Two lenses of a collimator must move together along the axis for focusing, then stay put for years. This cell carries them. Distances are from its front face.

- Tube: thread 33 × 0.75 down to 5.5 mm, then a smooth 31.3 mm bore from 8 to 25 mm. Seal there with an O-ring 28.3 × 1.78.
- Focus travel 1 mm each way, set within 0.09 mm.
- A lock ring, 28 mm bore, bears on the front face. The workshop's tubular spanner is 29.8 mm.
- Lenses, 25 mm diameter: outer, rim 2 mm, convex side forward; spacer 1.5 mm; inner, rim 4 mm. Both are to be bonded with a pourable compound.
- A ring threaded 27 × 0.75, 5 mm long with a 1.3 mm nose, seals the outer lens; its shoulder sits 3 mm ahead of that lens's rim.
- Beam 17 mm wide; no stray reflections.
- Rain in front, dry nitrogen behind. Make 300 a year.

With 0.75 mm of pitch, 0.09 mm of focus is about 43 degrees of turn, so a plain thread and two notches for the spanner are enough. The cell is turned from 6061 with seats and threads in one chucking, which keeps the lenses square to the thread, and is black anodised.

The lenses stack from the front onto a seat at 16.5 mm, in a 25.1 mm bore. Four 3.2 mm holes at 14.3 mm open onto the inner lens's rim, so compound can be poured in from outside. The outer lens's rim lies over a shallow internal groove that takes spots of the same compound.

The O-ring groove starts at 9.2 mm, ahead of those holes, so they stay on the dry side. It can move out 1.2 mm before the ring leaves the smooth bore. Its 28.5 mm floor squeezes the cord to 1.4 mm, or 21%.

CAD program (CadQuery, mm):

```python
"""Objective cell."""

import cadquery as cq

EDGE = 0.3  # broken edges
HEAD_D = 38
CELL_THREAD = 33
RELIEF_W = 1.5
RELIEF_OVER = 0.4
RING_THREAD = 27
CELL_L = 22
CELL_D = 31.2
CELL_THREAD_L = 4.5
APERTURE = 22
RUN_OUT = 1.6
GROOVE_D = 28.5
GROOVE_Z = 9.2
GROOVE_W = 2.4
LENS_BORE = 25.1
LENS_BORE_Z = 6
LENS_LEAD = 0.2
LENS_SEAT = 16.5
BOND_HOLE, BOND_Z = 3.2, 14.3  # compound goes through these to the inner lens's rim
SPOT_D = 26
SPOT_W = 1.5
FLINT_EDGE = 4
SPACER_L = 1.5
FLINT_Z = LENS_SEAT - FLINT_EDGE
SPACER_Z = FLINT_Z - SPACER_L
NOTCH_W = 2.5
NOTCH_DEPTH = 1.5


r, relief = CELL_D / 2, (RING_THREAD + RELIEF_OVER) / 2
cell = (
    cq.Workplane("XZ")
    .polyline([
        (RING_THREAD / 2, 0), (CELL_THREAD / 2, 0), (CELL_THREAD / 2, CELL_THREAD_L), (r, CELL_THREAD_L + RUN_OUT),
        (r, GROOVE_Z), (GROOVE_D / 2, GROOVE_Z), (GROOVE_D / 2, GROOVE_Z + GROOVE_W), (r, GROOVE_Z + GROOVE_W),
        (r, CELL_L - EDGE), (r - EDGE, CELL_L), (APERTURE / 2, CELL_L), (APERTURE / 2, LENS_SEAT),
        (LENS_BORE / 2, LENS_SEAT), (LENS_BORE / 2, LENS_BORE_Z + LENS_LEAD), (LENS_BORE / 2 + LENS_LEAD, LENS_BORE_Z),
        (relief, LENS_BORE_Z), (relief, LENS_BORE_Z - RELIEF_W), (RING_THREAD / 2, LENS_BORE_Z - RELIEF_W),
    ])
    .close()
    .revolve(360, (0, 0, 0), (0, 1, 0))
)
cell = cell.cut(cq.Workplane("XY", origin=(0, 0, SPACER_Z - SPOT_W)).circle(SPOT_D / 2).extrude(SPOT_W))
cell = cell.cut(cq.Workplane("XY").box(HEAD_D, NOTCH_W, 2 * NOTCH_DEPTH))
for plane in ("XZ", "YZ"):
    cell = cell.cut(
        cq.Workplane(plane, origin=(0, 0, BOND_Z)).circle(BOND_HOLE / 2).extrude(HEAD_D / 2, both=True)
    )

result = cell
```
